- Cargo floor over the front half of a folding robot.
- Datum: fold line, x = 0, on the centre line, y = 0. The steel frame below ends at x = 850 and y = ±540.
- 20 mm tubes carry it: across at x = 10, 340, 493, 820 and 840; lengthwise at y = ±360 and ±530, and at ±190 up to x = 330.
- Fittings that stand up through it:
  - post sockets, 19 mm across, at x = 10 and 820, y = ±455
  - hinges at y = ±190: plates to x = 70 within a 20 mm width; screw head and nut from y = ±172 to ±216, up to 10 mm from the fold
  - stay forks, 18 × 29 mm, at x = 340, y = ±220
  - a catch lug at x = 600, y = 527 to 533, 18 mm long; when folded, two more flank it, out to y = 520 and 540
- Load: 2.6 kPa, at 2.5 g. Rain, mud.
- 200 a year; low mass matters.

The widest gap between cross tubes is 310 mm. A strip of sheet across it sees 0.0026 × 310² / 8 = 31 N mm per mm of width. At 1.5 mm thick that is 83 MPa, under half of what 5052-H32 bears. The sheet weighs about 3.6 kg; steel of the same thickness would weigh nearly 11.

It starts 1 mm from the fold line, so it can't rub on the other half's deck, and it is 1,078 mm wide, 1 mm inside the frame on each side.

Eighteen 4.2 mm holes take blind rivets: three into each cross tube but the last, and three along each side rail. The cross tubes' rivets keep clear of the sockets and forks.

Every fitting gets a rounded opening with a few millimetres to spare, because the frame is welded and its fittings wander. The hinge opening widens where the screw's head and nut pass.

At 200 a year, laser cutting makes all the openings without a tool.

CAD program (CadQuery, mm):

```python
"""Front deck. The fold line lies at x = 150 here, so add 150 to the brief's x; the sheet's underside is z = 0."""

import cadquery as cq

HALF_LENGTH, HALF_WIDTH = 1000, 540
TUBE = 20
OUTER_Y = HALF_WIDTH - TUBE / 2
END_X = HALF_LENGTH - TUBE / 2
FOLD_X = 150
FRONT_FOLD_X, NOSE_X = FOLD_X + TUBE / 2, END_X - TUBE
SIDES = (-1, 1)
AXLE_X = 610
HANGER_OUT = 33
HANGER_X = AXLE_X + HANGER_OUT
MAST_Y, STAY_FOOT_X = 220, 490
BEARER_X = (STAY_FOOT_X, HANGER_X)  # under the deck
STRINGER_Y = 190  # carries the hinge
DECK, DECK_GAP = 1.5, 1
RIVET_HOLE = 4.2
RIVET_Y = (-300, 0, 300)
RIVET_X = (240, 570, 900)
HINGE_R = 13
HINGE_TAIL = 70
HINGE_GRIP = 20
CATCH_AT = 600
FENCE_Y = 455
SOCKET_FLANGE = 19
STAY_PAST = 9
STAY_CHEEK, STAY_GAP = 6, 17
RIVET_ROWS = (FRONT_FOLD_X, *BEARER_X, NOSE_X)
DECK_RIVETS = [(x, y) for x in RIVET_ROWS for y in RIVET_Y] + [(x, s * OUTER_Y) for x in RIVET_X for s in SIDES]
SOCKETS = [(x, s * FENCE_Y) for x in (NOSE_X, FRONT_FOLD_X) for s in SIDES]
HINGES = [(FOLD_X, s * STRINGER_Y) for s in SIDES]
STAY_FEET = [(STAY_FOOT_X, s * MAST_Y) for s in SIDES]


def rounded_plates(points, length, width):
    """Plates of the deck's thickness, with 3 mm corners, centred on the points."""
    return cq.Workplane("XY").pushPoints(points).rect(length, width).extrude(DECK).edges("|Z").fillet(3)


x0, x1 = FOLD_X + DECK_GAP, HALF_LENGTH
result = (
    rounded_plates([((x0 + x1) / 2, 0)], x1 - x0, 2 * HALF_WIDTH - 2)
    .pushPoints(DECK_RIVETS)
    .circle(RIVET_HOLE / 2)
    .cutBlind(DECK)
    .cut(rounded_plates(SOCKETS, SOCKET_FLANGE + 7, SOCKET_FLANGE + 4))
    .cut(rounded_plates(HINGES, 2 * HINGE_TAIL + 10, HINGE_GRIP + 10))
    # passes the pin's head and nut
    .cut(cq.Workplane("XY").pushPoints(HINGES).slot2D(HINGE_GRIP + 46, 2 * HINGE_R, 90).extrude(DECK))
    # passes the catch's lugs
    .cut(rounded_plates([(FOLD_X + CATCH_AT, HALF_WIDTH)], 2 * STAY_PAST + 8, 2 * TUBE + 6))
    .cut(rounded_plates(STAY_FEET, 2 * STAY_PAST + 8, STAY_GAP + 2 * STAY_CHEEK + 8))
)
```
